If someone tugs a fan's supply cable with 100 N, the joints inside must feel nothing. This part holds the cable's silicone sheath, 8.1 mm in diameter, inside the terminal chamber.

The casting offers a cradle below the cable. Its flat face, our datum, is level with the cable's centre and measures 28 mm across the cable by 7 mm along it. A half-round groove of 7.6 mm diameter runs through it. Two M3 threads lie 21 mm apart, one on each side of the groove, and take screws with 5.6 mm heads. The chamber's cover is 14.5 mm above the datum. Mains cores run close by, so the part must insulate and resist flame; the air reaches 70 °C. The sheath must not be cut. Plan for 20,000 a year.

Being close to mains cores rules out bare metal. Glass-filled PA6 in a flame-retardant grade is stiff enough to bridge the screws, and moulding gives the shaped grip in one shot.

The clamp is a saddle 28 mm long and 7 mm wide, matching the cradle. Its half-bore is 7.6 mm, like the groove below, so when the ears meet the cradle the 8.1 mm sheath is squeezed by 6%. The screws can't crush it further.

Friction alone may not hold 100 N, so two round beads cross the bore 3 mm apart. They stand 0.4 mm proud and narrow the passage to 7.2 mm, an 11% squeeze. Their 1 mm radius dents the sheath without cutting it. Whether that holds the full pull is to be tested.

Ears and arch are 4 mm thick, with 3.4 mm holes for the M3 screws. The top is 7.8 mm above the datum, well under the cover. The sides taper 3° to leave the mould.

The part in CadQuery (millimetres):

```python
"""Cable clamp."""

import cadquery as cq

CLAMP_L = 28
CLAMP_W = 7
CLAMP_T = 4
CLAMP_PITCH = 21
CLAMP_BORE = 7.6
BEAD_R, BEAD_H, BEAD_PITCH = 1, 0.4, 3  # two round beads grip the sheath without cutting it
ON_BASE = (True, True, False)

outline = (
    cq.Workplane("XY")
    .slot2D(CLAMP_L, CLAMP_W, 90)
    .extrude(CLAMP_BORE + CLAMP_T, taper=3)
)
bore = cq.Workplane("YZ").circle(CLAMP_BORE / 2).extrude(CLAMP_L / 2, both=True)
beads = (
    cq.Workplane("XZ", origin=(0, 0, CLAMP_BORE / 2 + BEAD_R - BEAD_H))
    .rarray(BEAD_PITCH, 1, 2, 1)
    .circle(BEAD_R)
    .extrude(CLAMP_BORE / 2, both=True)
)
holes = (
    cq.Workplane("XY")
    .rarray(1, CLAMP_PITCH, 1, 2)
    .circle(3.4 / 2)
    .extrude(CLAMP_T)
)

clamp = (
    cq.Workplane("YZ")
    .circle(CLAMP_BORE / 2 + CLAMP_T)
    .extrude(CLAMP_L / 2, both=True)
    .union(cq.Workplane("XY").box(CLAMP_L, CLAMP_L + 1, CLAMP_T, centered=ON_BASE))
    .intersect(outline)
    .cut(bore)
    .union(beads)
    .cut(holes)
)

result = clamp
```
